In our prosthetic hand the middle joint of a finger has no motor. A rod makes it bend with the knuckle. This one is for the two short fingers: 1,200 a year.

Datum: the knuckle axis, X toward the middle joint at X = 35, Y toward the pad, finger straight. One end turns on a 2 mm pin fixed to the palm at (7, -4.9), in a slot 3.7 mm wide. The other turns on a 2 mm pin of the fingertip, 7.96 mm from the middle joint and on its pad side, in a slot 3.8 mm wide. The pins stand 33.73 mm apart.

Between them the rod must miss a spring of 4.15 mm radius round the middle joint. It must also miss a link's eye of 2.2 mm radius, which can slide to (19.2, 7.1). The knuckle turns 0 to 90°. Leaning on the fingertip with 50 N pulls the rod with about 330 N.

A straight bar between the pins would run into the spring, so the rod is an S: it passes under the link's eye and over the spring. The curves keep the line between the pins inside the rod's section, which limits bending.

That shape, 1,200 times a year, suits injection moulding. PA6-GF30 gives the stiffness, and a gate at the large eye makes the glass fibres run along the pull.

The rod is 3.4 mm thick, for slots of 3.7 and 3.8 mm. Its outline is largest at the mid-plane, tapers by 3° to both faces and parts easily from the mould. Holes of 2.15 mm turn freely on the 2 mm pins.

The palm-side eye has a radius of 4.3 mm, the fingertip eye 2.9 mm. Across the smaller one, 330 N / (2 × 1.8 × 3.4 mm²) = 27 MPa. The bends are stressed more, by an estimated 60 MPa, and are to be tested.

CAD program (build123d, mm):

```python
"""Short coupling rod. Origin on the axis of the palm-side pin, at mid-thickness; X toward the fingertip's pin, Y to the pad's side."""

import math
from build123d import *

DRAFT = 1
LONG = 39
SHORT = 35
LONG_BEND, SHORT_BEND, CURL = 86, 82.5, 96  # the middle joint stands at CURL when the knuckle is bent so far
ROD_ANCHOR, ROD_PIN = (7, -4.9), (4.3, 6.7)  # the palm's pin, from the knuckle axis; the fingertip's pin, from the middle joint
PIN = 2
MOULDED_PLAY = 0.15
ROD_T = 3.4


def turned(point, angle):
    c, s = math.cos(math.radians(angle)), math.sin(math.radians(angle))
    return point[0] * c - point[1] * s, point[0] * s + point[1] * c


def belt_edges(circles, grow=0.0, z=0.0):
    """Tangents and arcs round circles (x, y, r), anticlockwise."""
    rings = [(Vector(x, y, z), r + grow) for x, y, r in circles]
    spans = []
    for (a, ra), (b, rb) in zip(rings, rings[1:] + rings[:1]):
        heading = math.atan2((b - a).Y, (b - a).X) + math.asin((ra - rb) / (b - a).length)
        out = Vector(math.sin(heading), -math.cos(heading))
        spans.append((a + out * ra, b + out * rb))
    edges = []
    for (a, b), (c, _) in zip(spans, spans[1:] + spans[:1]):
        edges += [Edge.make_line(a, b), Edge.make_tangent_arc(b, b - a, c)]
    return edges


def belt(circles, grow=0.0, z=0.0):
    return Wire(belt_edges(circles, grow, z))


def drafted(circles, *levels, draft=DRAFT, full=0.0):
    """A prism along Z through the levels, which has its full size at z = full and tapers away from there."""
    return Solid.make_loft([belt(circles, -abs(z - full) * math.tan(math.radians(draft)), z) for z in levels], ruled=True)


def rod_span(length, bend, curl):
    x, y = turned(ROD_PIN, curl)
    return Vector(*turned((length + x, y), bend)) - Vector(*ROD_ANCHOR)


def rod_length(length):
    return round(rod_span(length, LONG_BEND if length == LONG else SHORT_BEND, CURL).length, 2)


def rod_outline(length):
    """An S that passes under the link's eye, even where that has slid furthest, and over the spring. The line of the pins stays inside its section."""
    span = rod_length(length)
    return [(0, 0, 4.3), (span - 15, 3, 6), (span - 5.9, -5.4, -4.6), (span, 0, 2.9), (span - 3.8, 0.6, 3.7), (span - 9.2, 8.9, -6), (8, 7.5, -6)]


length = SHORT

span = rod_length(length)
with BuildPart() as rod:
    add(drafted(rod_outline(length), -ROD_T / 2, 0, ROD_T / 2, draft=3 * DRAFT))
    with Locations((0, 0), (span, 0)):
        Hole((PIN + MOULDED_PLAY) / 2)

result = rod.part
```
